This part holds a welding torch in line with a robot's last axis. Datum: that axis, and the front face of the adapter ring on which the part stands.

- The ring has two holes for M5 screws, put in from behind, at ±7 mm and 38 mm below the axis. They grip 4.5 mm of ring. Screw heads on the ring's front reach to 31 mm below the axis and must stay free.
- The torch has a plain grip, 38 mm across, from 62 to 98 mm ahead; a larger shoulder follows. Behind the grip, its cable plug is up to 38 mm across.
- A separate clamp cap lies over the torch, its underside 1 mm above the axis. Two M4 screws come down through it at ±24 mm, 83 mm ahead.
- The torch is lifted out upward.
- In a crash, 100 N pushes sideways on the nozzle, 392 mm ahead.
- 1,500 a year, in spatter and dust.

The torch comes out upward, so the support runs underneath: a leg 68 mm long and a half-round saddle 30 mm long, in one piece. A joint between them could slip and put the wire out of line. It is milled from 6061-T6 bar in four set-ups and anodised.

The leg is 32 × 12 mm and lies 32 mm below the axis. That clears the ring's screw heads by 1 mm and the cable plug by 13. The crash gives 100 × 392 = 39 N m at its root, or 39,200 / (32 × 12² / 6) = 51 MPa, well under the alloy's yield.

The foot is the weaker place. Two M5 at 6.5 kN, 6 mm from the leg's edge, hold 78 N m before it tips, but the joint begins to open at about 26. After a crash the torch must be checked.

The saddle stops 1 mm below the axis. With the cap's 1 mm this leaves a gap of 2, so the screws clamp the torch and not the two halves.

CAD program (CadQuery, mm):

```python
"""Torch bracket.

x runs forward along the robot's last axis, and z up; the front face of the adapter ring lies at x = 122."""

import cadquery as cq

FLANGE_X = 112
PITCH = {4: 0.7, 5: 0.8}
TORCH_LEG_SCREWS = [(-7, -38), (7, -38)]
MOUNT_X, TORCH_GRIP, TORCH_D = (FLANGE_X - 3, FLANGE_X + 10), (190, 220), 38
TORCH_CLAMP_SCREWS = [(sum(TORCH_GRIP) / 2, s * 24) for s in (-1, 1)]


def tap(part, plane, spots, size, depth):
    """Cuts threaded holes and their core holes; a negative depth runs against the plane's normal."""
    way = 1 if depth > 0 else -1
    return (
        part.copyWorkplane(plane)
        .pushPoints(spots)
        .circle(size / 2)
        .cutBlind(depth)
        .copyWorkplane(plane)
        .pushPoints(spots)
        .circle((size - PITCH[size]) / 2)
        .cutBlind(depth + way * 2 * PITCH[size])
    )


LEG_Z, LEG_HALF = (-44, -32), 16
SADDLE = [(-30, -1), (-30, -15), (-LEG_HALF, -28), (-LEG_HALF, LEG_Z[0]), (LEG_HALF, LEG_Z[0]), (LEG_HALF, -28), (30, -15), (30, -1)]

grip_length = TORCH_GRIP[1] - TORCH_GRIP[0]
saddle = (
    cq.Workplane("YZ", origin=(TORCH_GRIP[0], 0, 0))
    .polyline(SADDLE)
    .close()
    .extrude(grip_length)
    .edges("|X")
    .filter(lambda e: abs(e.Center().z + 28) < 0.1)
    .fillet(12)
)
leg = cq.Workplane("XY", origin=(MOUNT_X[1], 0, LEG_Z[0])).box(
    TORCH_GRIP[0] - MOUNT_X[1], 2 * LEG_HALF, LEG_Z[1] - LEG_Z[0], centered=(False, True, False)
)
torch = cq.Workplane("YZ", origin=(TORCH_GRIP[0], 0, 0)).circle(TORCH_D / 2).extrude(grip_length)

bracket = saddle.union(leg).cut(torch)
bracket = tap(bracket, cq.Workplane("YZ", origin=(MOUNT_X[1], 0, 0)), TORCH_LEG_SCREWS, 5, 13)
bracket = tap(bracket, cq.Workplane("XY", origin=(0, 0, -1)), TORCH_CLAMP_SCREWS, 4, -10)

result = bracket
```
